An idler gear sits between two equal gears in a robot's wrist, all three in line. It turns on a fixed pin, which stands in the floor of the gear case and is held at that end only. Heights are from the floor.
- The floor is ductile iron, 16 mm thick, with a reamed 15 mm hole right through it. The wrist's neck turns 2 mm beyond, so the pin must not stand out there, and the case's grease must stay in.
- The idler turns on a double-row bearing, 15 × 35 × 15.9, that must start 8 mm above the floor.
- Each neighbour gear pushes the idler the same way with up to 1,350 N, in either direction.
- The case cover leaves 34.2 mm.
- The bearing has to come off for service while the pin stays in.
- One per robot, 600 a year.

The two tooth forces add up to 2,700 N, acting 16 mm above the floor at the middle of the bearing. In the 15 mm root that gives 32 × 2,700 × 16 / (π × 15³) = 130 MPa, swinging both ways as the drive reverses. 42CrMo4 bears that easily, while mild steel would leave little for fatigue.

The pin is turned from both ends. Its lower 14 mm is 15.03 mm thick and is pressed into the hole, stopping 2 mm short of the floor's far side. It goes in with retaining compound, which also keeps the grease in. Above it a collar 20 mm across and 8 mm high sits on the floor. It sets the press depth, steadies the pin and gives the bearing's inner ring its shoulder at the right height.

The bearing seat is 16 mm long. A groove for a 15 × 1 circlip follows, so the bearing comes off without disturbing the pin. The top ends 27.5 mm above the floor, under the cover.

The model, in OpenSCAD:

```openscad
// Idler pin. The floor of the gear case is at z = 72, and z rises toward the cover.

$fn = 96;

LEAD_IN = 0.5;
PRESS = 0.03;
SNUG = 0.011;

CIRCLIP_SEAT = 14.3;  // DIN 471, for a 15 mm shaft

// radii of the lands
press_r = (15 + PRESS) / 2;
collar_r = 20 / 2;
snug_r = (15 + SNUG) / 2;
groove_r = CIRCLIP_SEAT / 2;

// ends of the lands along z
start = 58;
floor_z = start + 14;
collar_top = floor_z + 8;
groove_z = collar_top + 16;
groove_top = groove_z + 1.1;
top = groove_top + 2.4;

// The half section as (radius, z), with every square outer corner chamfered,
// save on steps too small for it, as at the circlip's groove.
module section() {
    polygon([
        [0, start],
        [press_r - LEAD_IN, start],
        [press_r, start + LEAD_IN],
        [press_r, floor_z],
        [collar_r - LEAD_IN, floor_z],
        [collar_r, floor_z + LEAD_IN],
        [collar_r, collar_top - LEAD_IN],
        [collar_r - LEAD_IN, collar_top],
        [snug_r, collar_top],
        [snug_r, groove_z],
        [groove_r, groove_z],
        [groove_r, groove_top],
        [snug_r, groove_top],
        [snug_r, top - LEAD_IN],
        [snug_r - LEAD_IN, top],
        [0, top]
    ]);
}

rotate_extrude() section();
```
